We need the pin that joins a jaw cylinder's rod to the jaw of a timber grapple. The rod eye is 60 mm wide and has a greased, hardened bush of 40 mm bore. It swings between two lever plates, each 20 mm thick with a 40 mm bore; their outer faces are 102 mm apart. On one outer face lies a keeper flag, 8 mm thick with a 32.2 mm hole, which is screwed to the lever and must stop the pin from turning or creeping out. The cylinder has an 80 mm bore, and its holding valve opens at 320 bar, so the pin sees up to 161 kN. It lives in rain, bark and sawdust. Fifty a year.

Each lever takes half of 161 kN. With the eye's load spread over 60 mm and the levers' middles 82 mm apart, the bending moment is 80.5 kN × 26 mm = 2.1 kNm, or about 335 MPa in a 40 mm pin. S355 would be at its yield, so I use 42CrMo4.

The shank measures 39.94 mm over its zinc, which leaves 0.06 mm to run in the bush. It is 104 mm long: the full 102 across the levers and 2 mm beyond. A 32 mm neck, 12 mm long, takes the flag and stands 4 mm out of it, which leaves a corner for a weld. The step from 40 to 32 mm seats the flag.

The eye rubs on the shank, so it is induction-hardened, and ground to 39.92 mm; 0.01 mm of zinc all round brings it to size. The neck is left unhardened for the weld. 42CrMo4 cracks if it is welded cold, so neck and flag are preheated to 250 °C and cool slowly under a blanket. Zinc plating comes after the flag is welded on, so the weld is covered too. Plating leaves hydrogen in the hardened skin, which could crack it under load, so the pin is baked at 200 °C for 24 hours, starting within 4 hours of plating. Both ends have 1 mm chamfers to enter the bores.

CAD program (build123d, mm):

```python
"""Ram pin."""

from build123d import *

PLAY = 0.06  # running clearance, off the pin
LEAD_IN = 1  # chamfer on turned ends and bores
END_PLAY = 1  # between a flange or an eye and its lug
FLAG_T = 8
FLAG = {40: (32, 30, 62), 50: (42, 38, 70), 60: (42, 38, 70)}  # pin: neck, flag's radius, reach to its screw
LEVER_T = 20
LINK_BUSH = (40, 50, 40)
JAW_RAM = dict(bore=80, rod=45, tube=92, stroke=240, closed=441, pin=40, eye=72, wide=60, foot=93, neck=45, base=20, piston=42, gland=46, valve=145)
X = Vector(1, 0, 0)
Y = Vector(0, 1, 0)


def turned(steps, bores=(), start=0, lead_in=LEAD_IN):
    """A turned piece along z: steps and bores as (diameter, length), with its ends chamfered."""
    def side(sizes, way):
        z, points = start, []
        for d, length in sizes:
            points += [(d / 2, z), (d / 2, z + length)]
            z += length
        (r0, z0), (r1, z1) = points[0], points[-1]
        return [(r0 - way * lead_in, z0), (r0, z0 + lead_in), *points[1:-1], (r1, z1 - lead_in), (r1 - way * lead_in, z1)]

    outside = side(steps, 1)
    inside = side(bores, -1) if bores else [(0, start), (0, outside[-1][1])]
    with BuildPart() as piece:
        with BuildSketch(Plane.XZ):
            Polygon(*outside, *inside[::-1], align=None)
        revolve(axis=Axis.Z)
    return piece.part


RAM_SPAN, ANCHOR_SPAN, LINK_SPAN = [eye + 2 * (END_PLAY + LEVER_T) for eye in (JAW_RAM["wide"], JAW_RAM["foot"], LINK_BUSH[2])]


def aim(at, z, x=None):
    """A place whose z axis points along z."""
    return Plane(origin=at, x_dir=x, z_dir=z).location


def side(x, y=0, z=0):
    """For a plate drawn backward and up, with its underside at x."""
    return aim((x, y, z), X, Y)


d = 40
span = RAM_SPAN

result = turned([(d - PLAY, span + 2), (FLAG[d][0], FLAG_T + 4)], start=-span - 2)
```
